This is the part a finger presses to switch on a lab instrument. Depths are measured from the front panel's face.
- It slides in a clear, lit ring: bore 27.15 mm, from 1 mm in front of the face to 25 mm behind it. The ring's rear end must keep it from falling out.
- A circuit board lies 29 mm behind the face. On it stands a 6 x 6 mm switch whose plunger ends 24 mm behind the face and moves 0.25 mm.
- A rubber pad, 6 mm across and 2 mm thick, is bonded inside and works the plunger, with 0.3 mm free at rest.
- A return spring of 16 mm outside diameter stands on the board round the switch.
- Travel is 1 mm. Normal force is 7 N; a harder push must not load the switch further.
- It must not jam when pressed at its edge.
- Indoor use, wiped with ethanol; 250 a year.

Everything here is round and on one axis, so I turn it from 6061-T6 bar. The body is 27 mm in diameter, 0.15 mm under the ring's bore, and is guided over the ring's full 26 mm. That length, nearly equal to the diameter, keeps an edge press from jamming it.

A 30 mm collar behind the ring holds the cap in. Its rear face stands 28 mm behind the panel's face, 1 mm short of the board, so a hard push ends on the board. By then the pad has closed its 0.3 mm gap, moved the plunger 0.25 mm and squeezed by the remaining 0.45 mm.

A 17 mm bore from behind takes the 16 mm spring with the switch inside it. Its floor lies 21.7 mm behind the face: plunger, gap and pad added up. The front stands 1 mm proud, level with the ring, with a 0.5 mm chamfer.

The part in CadQuery (millimetres):

```python
"""Button cap. Its collar rests behind the ring; its skirt lands on the board, and the switch bears only what the pad passes on."""

import cadquery as cq

WALL = 5
GAP = 0.5
FACE_Y = 22
BUTTON_D = 27
BUTTON_PROUD, BUTTON_TRAVEL, BUTTON_BOARD_Y, BUTTON_BORE, BUTTON_COLLAR = 1, 1, 51, 17, 30
RING_FLANGE = (39, 20)
TACT_H = 5
BUTTON_SKIRT = FACE_Y - BUTTON_BOARD_Y + BUTTON_TRAVEL
BUTTON_PLAY = 0.3
BUTTON_PAD = 2
BUTTON_FLOOR = FACE_Y - BUTTON_BOARD_Y + TACT_H + BUTTON_PLAY + BUTTON_PAD


def turned(*points):
    """A body of revolution from its half section, as (radius, z)."""
    return cq.Workplane("XZ").polyline(points).close().revolve(360, (0, 0, 0), (0, 1, 0))


skirt, floor, collar, r = BUTTON_SKIRT, BUTTON_FLOOR, -WALL - RING_FLANGE[1], BUTTON_D / 2

result = turned((0, floor), (BUTTON_BORE / 2, floor), (BUTTON_BORE / 2, skirt), (BUTTON_COLLAR / 2, skirt), (BUTTON_COLLAR / 2, collar), (r, collar), (r, BUTTON_PROUD - GAP), (r - GAP, BUTTON_PROUD), (0, BUTTON_PROUD))
```
